- Lower part of a sealed water tank in a robot that works in any position on upright glass.
- Whole tank 50 ml; the filler neck in the lid holds about 4 ml of it.
- Datum: the axis of the drive below; Z = 0 at the joint with the lid.
- Room: X -31 to 23, Y -30 to 51 mm; support ribs below with their tops at Z -14.5.
- Lid: clear ABS, with an energy director for the weld and a locating tongue 1.5 mm deep just inside the joint. The joint must never leak.
- Outlet connector of ABS: shank 4.5 mm across and 2 mm long, collar 7 mm, entering the -X side at Y 41.5, Z -8.
- Cold water with a little detergent; electrics are nearby.
- 50,000 a year.

With about 14 mm of height, volume has to come from area. The box is 52 x 77 mm outside and 14.3 mm deep, with walls of 1.3 mm. Inside, about 49.4 x 74.4 x 13 mm less its corners gives 47 ml, and the neck brings the total to about 50.

Clear ABS matches the lid, so the two weld ultrasonically into one sealed shell. The rim is flat and the inside wall plain, ready for the lid's tongue.

Three corners of 6 mm, one of 4 mm and a 2 mm radius round the outside of the floor avoid sharp edges outside. Inside, the floor's edge has a radius of 0.7 mm, which keeps the wall there at 1.3 mm. A sharp edge would thin it to 1.0 mm, a notch where ABS can crack. The walls are drafted toward the floor, so the box leaves the mould freely.

The outlet hole is 4.6 mm, 0.1 mm over the connector's shank, for solvent cement. It lies across the mould's opening line and takes one side pin. That is cheaper and more repeatable than drilling each tank.

The connector's collar reaches Y 45. With a corner of 6 mm the side would be flat only to Y 43, and the collar's edge would stand 0.35 mm off the rounded corner, too far for solvent cement to bridge. So the outside of that one corner is 4 mm, which carries the flat to Y 45 and seats the whole collar. Its inside is like the other three, so the lid still fits. The wall is up to 2.1 mm thick in that corner, which may sink slightly, at the rim too. Even 0.3% more shrinkage over the 14.3 mm of height is only 0.04 mm, and the lid's energy director, usually at least 0.25 mm high, melts to fill that. The corner also stands 0.8 mm out past the lid's 6 mm corner, clear of the weld.

CAD program (OpenSCAD, mm):

```openscad
// Tank. Drawn where it stands in the robot: the drive's axis is at X 73, Y 0, and the joint with the lid at Z 63.

$fn = 96;
eps = 0.01;

DRAFT = 0.6;
GLUE_PLAY = 0.1;
TANK = [52, 77];  // 50 ml
TANK_AT = [69, 10.5];
TANK_CORNER = 6;
TANK_WALL = 1.3;
TANK_Z = 48.7;
TANK_LID_Z = 63;
OUTLET_Z = 55;
PUMP_Y = 45.5;
PUMP_PORT_Y = 4;
OUTLET_SHANK = [4.5, 2];
OUTLET_CORNER = 4;  // outside only; the wall is flat under the whole of the connector's collar
FLOOR_RADIUS = 0.7;  // inside; keeps the wall's thickness round the floor's edge
BOTTOM_RADIUS = 2;  // outside
ARC_STEPS = 24;

TANK_X = TANK_AT[0] - TANK[0] / 2;


module along_x(x0, x1, y, z, d) {
    translate([x0, y, z]) rotate([0, 90, 0]) cylinder(d = d, h = x1 - x0);
}

// A round post of radius r at root, narrowing down to tip, with a fillet round its lower edge.
module drafted_corner(r, root, tip, fillet_r, above) {
    arc_z = tip + fillet_r;
    arc_x = r - (root - arc_z) * tan(DRAFT) - fillet_r / cos(DRAFT);
    rotate_extrude()
        polygon(concat(
            [[0, tip]],
            [for (i = [0 : ARC_STEPS])
                let (t = 90 - (90 - DRAFT) * i / ARC_STEPS)
                [arc_x + fillet_r * cos(t), arc_z - fillet_r * sin(t)]],
            [[r, root]],
            above > 0 ? [[r, root + above], [0, root + above]] : [[0, root]]
        ));
}

// The tank's outline, standing at root and narrowing toward tip.
// corners: the radii at [-x -y, +x -y, +x +y, -x +y]
module drafted(size, corners, root, tip, fillet_r, above = 0) {
    sides = [[-1, -1], [1, -1], [1, 1], [-1, 1]];
    translate(TANK_AT)
        hull()
            for (i = [0 : 3])
                translate([sides[i][0] * (size[0] / 2 - corners[i]),
                           sides[i][1] * (size[1] / 2 - corners[i])])
                    drafted_corner(corners[i], root, tip, fillet_r, above);
}

// The tank's outside, with a tighter corner beside the outlet.
module outside() {
    drafted(TANK, [TANK_CORNER, TANK_CORNER, TANK_CORNER, OUTLET_CORNER],
            TANK_LID_Z, TANK_Z, BOTTOM_RADIUS);
}

// The hole in the tank's wall into which the outlet is glued.
module outlet_pin() {
    along_x(TANK_X - 40, TANK_X + 3, PUMP_Y - PUMP_PORT_Y, OUTLET_Z, OUTLET_SHANK[0] + GLUE_PLAY);
}

module cavity() {
    corner = TANK_CORNER - TANK_WALL;
    drafted([for (side = TANK) side - 2 * TANK_WALL], [corner, corner, corner, corner],
            TANK_LID_Z, TANK_Z + TANK_WALL, FLOOR_RADIUS, above = eps);
}

difference() {
    outside();
    cavity();
    outlet_pin();
}
```
